This bracket ties the top of a window regulator's rail to the door and carries a cable pulley. Datum: the pulley pin, x toward the rail, y up, in mm.

- Pin: a 5.2 tail, with a riveted head 1.3 high on the cabin side.
- Cable guide: seats on the glass side. Its 5 mm key at (-16.9, -10.9) gets a head 2 high on the cabin side.
- Rail: its back, 3.7 nearer the cabin than the guide's seat, spans x 13.9 to 28 (the last 3 rounded off), y -19 to 18.5.
- Door: M6 screw at (0.3, 25.3), into a weld nut that needs a 7 mm hole. The boss is flush with the bracket's face over the rail.

A stalled motor pulls 380 N down at x = 15, 5 mm to the glass side of the guide's seat. The rail has another screw 264 mm lower. The door is wet inside. We need 30,000 a year.

Pulley, rail and door lie at two levels, so I fold one sheet: a plate for the pulley, with a pad and an ear both stepped 3.7 mm toward the cabin. The key's 2 mm head then clears the door by 1.7 mm.

The ear's neck is 13.5 mm wide. In the sheet's plane the load passes 16.6 mm beside it: 380 × 16.6 = 6.3 N m, or 110 MPa in 1.9 mm sheet. Across the sheet the neck alone would yield, so the rail and its next screw must hold that moment. I choose S355MC, zinc plated, and bend it at a radius of one thickness.

The pad gives a flat lap of 11 × 37 mm for spot welds, and three 2.5 mm holes locate the bracket in the jig. Slots beside the ear's step keep the bends from tearing. A 5.4 mm notch takes the key. At this volume a progressive die pierces, trims and bends it.

The part in CadQuery (millimetres):

```python
"""Upper bracket."""

from math import cos, radians, sin, tan
import cadquery as cq

PLAY = 0.2
SHEET = 1.9  # thickness of the bracket
RAIL_W = 21
RAIL_EDGE = RAIL_W / 2
PULLEY_X = -17.5
UPPER_HEADING = 40
PIN_TAIL = 5.2
SOCKET_MOUTH = -24
KEY_AT, KEY_D = (-20, 2.5), 5
BEND_R, STEP_ANGLE, STEP = SHEET, 50, 3.7
STEP_X, EAR_STEP = 11, 9  # from the pin to the middle of each step
STEP_R = BEND_R + SHEET / 2
STEP_FLAT = (STEP - 2 * STEP_R * (1 - cos(radians(STEP_ANGLE)))) / sin(radians(STEP_ANGLE))
STEP_RUN = 2 * STEP_R * sin(radians(STEP_ANGLE)) + STEP_FLAT * cos(radians(STEP_ANGLE))
PLATE_X, PAD_X, PAD_END = STEP_X - STEP_RUN / 2, STEP_X + STEP_RUN / 2, RAIL_EDGE - PULLEY_X
EAR_ROOT, EAR_START = EAR_STEP - STEP_RUN / 2, EAR_STEP + STEP_RUN / 2
NUT_HOLE = 7
UPPER_HALF, UPPER_EAR, UPPER_NECK = 19, 37, (11.5, -2)  # half height; the ear's angle, and the edges of its neck
JIG_HOLE, JIG_X = 2.5, 22
RELIEF = 2
RELIEF_R = 0.95
RELIEF_END = 5


def turned(angle, corners):
    """Corners of a frame that is turned about the origin."""
    c, s = cos(radians(angle)), sin(radians(angle))
    return [(x * c - y * s, x * s + y * c, *r) for x, y, *r in corners]


def outline(corners):
    points = [c[:2] for c in corners]
    sketch = cq.Sketch().polygon([*points, points[0]])
    for x, y, *radius in corners:
        if radius:
            sketch = sketch.reset().vertices(cq.selectors.NearestToPointSelector((x, y, 0))).fillet(*radius)
    return sketch.reset()


def prism(corners, z, height):
    """An outline at z, extruded up."""
    return cq.Workplane("XY", origin=(0, 0, z)).placeSketch(outline(corners)).extrude(height)


NOTCH_IN, NOTCH_OUT, NOTCH_FLOOR = KEY_AT[1] - KEY_D / 2 - PLAY, KEY_AT[1] + KEY_D / 2 + PLAY, KEY_AT[0] + KEY_D / 2 + 2 * PLAY
KEY_NOTCH = [(SOCKET_MOUTH - 1, NOTCH_IN, 1), (NOTCH_FLOOR, NOTCH_IN, KEY_D / 2), (NOTCH_FLOOR, NOTCH_OUT, KEY_D / 2), (SOCKET_MOUTH, NOTCH_OUT, 1), (SOCKET_MOUTH, 10.5, 1)]


def relief(x, way):
    return [(x, RELIEF_END, RELIEF_R), (x + way * RELIEF, RELIEF_END, RELIEF_R)][::-way]


UPPER = dict(
    pad=[(PAD_X, -UPPER_HALF), (PAD_END, -UPPER_HALF, 1), (PAD_END, UPPER_HALF, 1), (PAD_X, UPPER_HALF)], pad_holes=[(JIG_X, 0), (JIG_X, -13.5)],
    ear=[(UPPER_NECK[0], EAR_START), (UPPER_NECK[0], EAR_START + 2, BEND_R), (22, EAR_START + 2, 1), (22, 26.5, 3), (UPPER_NECK[1], 27, 7), (UPPER_NECK[1], EAR_START)],
    ear_angle=UPPER_EAR, fixing=(15.5, 20), ear_holes=[(7.5, 20)],
    before_ear=[(PLATE_X, UPPER_HALF), (7, UPPER_HALF, 1), *turned(UPPER_EAR, [(UPPER_NECK[0] + RELIEF, 11, 1), *relief(UPPER_NECK[0], 1)])],
    after_ear=[*turned(UPPER_EAR, [*relief(UPPER_NECK[1], -1), (UPPER_NECK[1] - RELIEF, 17, 1)]), (-17, 9, 1), (-13.5, 1.5, 2),
               *turned(UPPER_HEADING, KEY_NOTCH[::-1]), (-21, -UPPER_HALF, 1), (-16, -26, 1), (-11.5, -UPPER_HALF, 1), (PLATE_X, -UPPER_HALF)])


def step(y0, y1):
    """Two opposite bends that climb along x, from y0 to y1."""
    slope = STEP / 2 / tan(radians(STEP_ANGLE))
    lag, x = SHEET * tan(radians(STEP_ANGLE / 2)) / 2, STEP_RUN / 2
    profile = outline([(-2 * x, 0), (lag - slope, 0, BEND_R + SHEET), (lag + slope, STEP, BEND_R), (2 * x, STEP), (2 * x, STEP + SHEET),
                       (slope - lag, STEP + SHEET, BEND_R + SHEET), (-slope - lag, SHEET, BEND_R), (-2 * x, SHEET)])
    profile = profile.rect(STEP_RUN, 4 * STEP, mode="i")
    return cq.Workplane("XZ", origin=(0, y0, 0)).placeSketch(profile).extrude(y0 - y1)


size = UPPER

angle, pad, ear = size["ear_angle"], size["pad"], size["ear"]
root = turned(angle, [(ear[0][0], EAR_ROOT), (ear[-1][0], EAR_ROOT)])
part = (
    prism(size["before_ear"] + root + size["after_ear"], 0, SHEET)
    .union(step(pad[0][1], pad[-1][1]).translate((STEP_X, 0, 0)))
    .union(prism(pad, STEP, SHEET))
    .union(step(-ear[0][0], -ear[-1][0]).translate((EAR_STEP, 0, 0)).rotate((0, 0, 0), (0, 0, 1), angle + 90))
    .union(prism(turned(angle, ear), STEP, SHEET))
)

result = (
    part.copyWorkplane(cq.Workplane("XY", origin=(0, 0, STEP + SHEET)))
    .pushPoints(turned(angle, [size["fixing"]]))
    .hole(NUT_HOLE)
    .pushPoints([*size["pad_holes"], *turned(angle, size["ear_holes"])])
    .hole(JIG_HOLE)
    .pushPoints([(0, 0)])
    .hole(PIN_TAIL)
)
```
